A player sets an audio effect with this knob, by feel and by eye, over 300° of travel. It is fixed to a potentiometer's D shaft (5.95 mm across, its flat 1.5 mm from the axis) through a brass insert, 8 mm across, that lies 4 to 11 mm above the panel; the shaft ends at 11 mm, and an M3 set screw reaches its flat at 7.5 mm, from the side opposite the pointer. Below are the potentiometer's nut, 10 mm across flats with its top at 2.4 mm, and its bush, 7 mm across and up to 3.5 mm; the next knob of this size is 31.5 mm away and fingers need 7 mm between them, a leaning hand may push down with 100 N, and 2,800 are made a year for indoor use.

At 2,800 a year a moulding pays better than milling flutes one by one. I choose phenolic for its hard, wear-resistant surface, compression moulded round the insert. It is brittle, so the wall round the brass is 3.6 mm at its thinnest, in the flutes at the insert's top.

The skirt is 23 mm across, which leaves 8.5 mm to the next knob. The grip is 19.5 mm, 14.5 mm high, and tapers 5° to leave the mould. With seven lobes, one carries the pointer and a flute lies exactly opposite. The 3.2 mm screw hole is drilled there after moulding, so the mould needs no slide.

The insert's pocket is closed above, and the shaft's end bears on that roof. This fixes the skirt 1 mm above the panel without adjustment. A 100 N push gives 100 / 22.4 mm² = 4.5 MPa there. A recess 13 mm wide and 2.5 mm deep clears the nut, which is 11.5 mm over its corners. A groove on top and a dot on the skirt show the setting.

The model, in FreeCAD:

```python
"""Black knob. Its origin is on the skirt's underside, 1 mm above the panel."""

import FreeCAD as App
import Part
from FreeCAD import Vector
from math import cos, radians, sin, tan

BLACK_KNOB = {"skirt_d": 23, "grip_d": 19.5, "height": 14.5, "pointer_from": 0.5}
SKIRT_H = 2.5
CONE_D = 10
CONE_H = 5
FLUTES = 7
LOBE_R = 2.1
LOBE_ARC = 86
TAPER = 5
POINTER_W, MARK_DEPTH, DOT_D = 1, 0.4, 1.2
RECESS_D, RECESS_H = 13, 2.5  # room for the pot's nut
INSERT_D = 8
INSERT_L = 7
INSERT_Z = 3
GRUB_Z = 6.5
GRUB_HOLE = 3.2


def revolved(points):
    """A solid turned about the z axis from (radius, z) points."""
    profile = [Vector(x, 0, z) for x, z in points]
    face = Part.Face(Part.makePolygon(profile + profile[:1]))
    return face.revolve(Vector(0, 0, 0), Vector(0, 0, 1), 360)


def fluted_knob(skirt_d, grip_d, height, pointer_from):
    """As moulded, its pointer along +y."""
    r = grip_d / 2
    top_r = r - height * tan(radians(TAPER))

    def outline(z):
        """The grip's section at height z: lobes joined by tangent hollows."""
        lobe_r = LOBE_R - z * tan(radians(TAPER))
        half_arc = radians(LOBE_ARC / 2)
        half_pitch = radians(180 / FLUTES)
        # the hollow's centre, from the knob's axis and from the lobe's centre
        scale = (r - LOBE_R) / sin(half_arc - half_pitch)
        hollow_r = scale * (sin(half_arc) - sin(half_pitch)) + lobe_r

        def lobe_point(k, turn):
            angle = radians(90 + k * 360 / FLUTES)
            end = angle + radians(turn)
            return Vector(
                (r - LOBE_R) * cos(angle) + lobe_r * cos(end),
                (r - LOBE_R) * sin(angle) + lobe_r * sin(end),
                z,
            )

        edges = []
        for k in range(FLUTES):
            start = lobe_point(k, -LOBE_ARC / 2)
            end = lobe_point(k, LOBE_ARC / 2)
            middle = radians(90 + (k + 0.5) * 360 / FLUTES)
            hollow = Vector(hollow_r * cos(middle), hollow_r * sin(middle), z)
            following = lobe_point((k + 1) % FLUTES, -LOBE_ARC / 2)
            edges.append(Part.Arc(start, lobe_point(k, 0), end).toShape())
            edges.append(Part.Arc(end, hollow, following).toShape())
        return Part.Wire(edges)

    # 1 mm too tall, for the dome to trim
    knob = Part.makeLoft([outline(0), outline(height + 1)], True, True)

    # a slight dome
    dome = Part.makeSphere(8 * r)
    dome.Placement = App.Placement(
        Vector(0, 0, height - 8 * r), App.Rotation(Vector(1, 0, 0), 90)
    )
    knob = knob.common(dome)
    rim = [e for f in knob.Faces if isinstance(f.Surface, Part.Sphere) for e in f.Edges]
    knob = knob.makeFillet(0.5, rim)

    skirt = revolved([(0, 0), (skirt_d / 2, 0), (skirt_d / 2 - 0.15, SKIRT_H), (CONE_D / 2, CONE_H), (0, CONE_H)])
    skirt_edge = [
        e for e in skirt.Edges
        if isinstance(e.Curve, Part.Circle) and abs(e.Curve.Center.z - SKIRT_H) < 1e-6
    ]
    skirt = skirt.makeFillet(0.6, skirt_edge)

    w = POINTER_W / 2
    y1, y2 = pointer_from, top_r - 1
    z = height - 2 * MARK_DEPTH
    slot = Part.Wire([
        Part.LineSegment(Vector(w, y1, z), Vector(w, y2, z)).toShape(),
        Part.Arc(Vector(w, y2, z), Vector(0, y2 + w, z), Vector(-w, y2, z)).toShape(),
        Part.LineSegment(Vector(-w, y2, z), Vector(-w, y1, z)).toShape(),
        Part.Arc(Vector(-w, y1, z), Vector(0, y1 - w, z), Vector(w, y1, z)).toShape(),
    ])
    pointer = Part.Face(slot).extrude(Vector(0, 0, 1))

    dot = Part.makeCylinder(
        DOT_D / 2, height, Vector(0, skirt_d / 2 - DOT_D + 0.2, SKIRT_H - MARK_DEPTH / 2)
    )
    recess = revolved([(0, 0), (RECESS_D / 2, 0), (RECESS_D / 2 - 0.3, RECESS_H), (INSERT_D / 2, INSERT_Z),
                       (INSERT_D / 2, INSERT_Z + INSERT_L), (0, INSERT_Z + INSERT_L)])
    return knob.fuse(skirt).removeSplitter().cut(pointer).cut(dot).cut(recess)


blank = fluted_knob(**BLACK_KNOB)
d = GRUB_HOLE
z = GRUB_Z

grub_hole = Part.makeCylinder(d / 2, RECESS_D, Vector(0, 0, z), Vector(0, -1, 0))

result = blank.cut(grub_hole).removeSplitter()
Part.show(result)
```
